Owners will pull a pool cleaner to the side by its cable, and the plug inside must never feel it. This part holds the 10 mm foam-jacketed cable against the underside of the top cover. Take the faces of two screw bosses as zero; they are 13 mm to each side of the cable, with 2.7 mm holes for 3.5 mm screws. Between them three ribs cross the cable at 8 mm spacing, with round notches whose roofs are 3.5 mm above zero. Design for a pull of about 50 N, under water, without cutting the jacket. 20,000 a year.

A smooth saddle would rely on squeeze alone, and a foamed jacket slowly gives way under that. I use the three ribs above: two teeth on the clamp stand midway between them, so the cable is pinched and also bent into a slight wave.

The tooth tips lie 3.5 mm below the boss faces, which leaves 7 mm up to the level of the notch roofs for a 10 mm cable. The tips are 1 mm wide and flat, so they dent the jacket and don't slice it. Whether this holds 50 N is for a pull test.

The clamp is a plate 20 x 38 x 3 mm with a thicker block under the cable, 2.7 mm deep below the groove. It is moulded in glass-filled nylon, which even soaked is stiff enough for the two screws' lasting load. Groove and teeth all face up and the block is drafted, so a plain two-part mould makes it.

CAD program (CadQuery, mm):

```python
"""Cable clamp. A saddle whose two teeth squeeze the cable to 7 and bend it in between the top cover's ribs. z is up, and the boss faces lie at z = 0.5."""

import cadquery as cq

clear_d = 3.9
cable_d = 10
clamp_span = 13
clamp_pitch = 8

reach = clamp_pitch + 2

plate = (
    cq.Workplane("XY", origin=(0, 0, -2.5))
    .rect(2 * reach, 2 * (clamp_span + 6))
    .extrude(3)
    .edges("|Z")
    .fillet(4)
)
saddle = cq.Workplane("YX", origin=(0, 0, -2.5)).rect(16, 2 * reach).extrude(4.7, taper=3)

# The cable's channel, less the two teeth that stand in it
channel = cq.Workplane("YZ").center(0, 0.5).circle(cable_d / 2).extrude(reach + 1, both=True)
for x in (-clamp_pitch / 2, clamp_pitch / 2):
    tooth = (
        cq.Workplane("XZ")
        .polyline([(x - 1.5, -5), (x + 1.5, -5), (x + 0.5, -3), (x - 0.5, -3)])
        .close()
        .extrude(6, both=True)
    )
    channel = channel.cut(tooth)

screw_holes = (
    cq.Workplane("XY", origin=(0, 0, -3))
    .pushPoints([(0, -clamp_span), (0, clamp_span)])
    .circle(clear_d / 2)
    .extrude(4)
)

result = plate.union(saddle).cut(channel).cut(screw_holes)
```
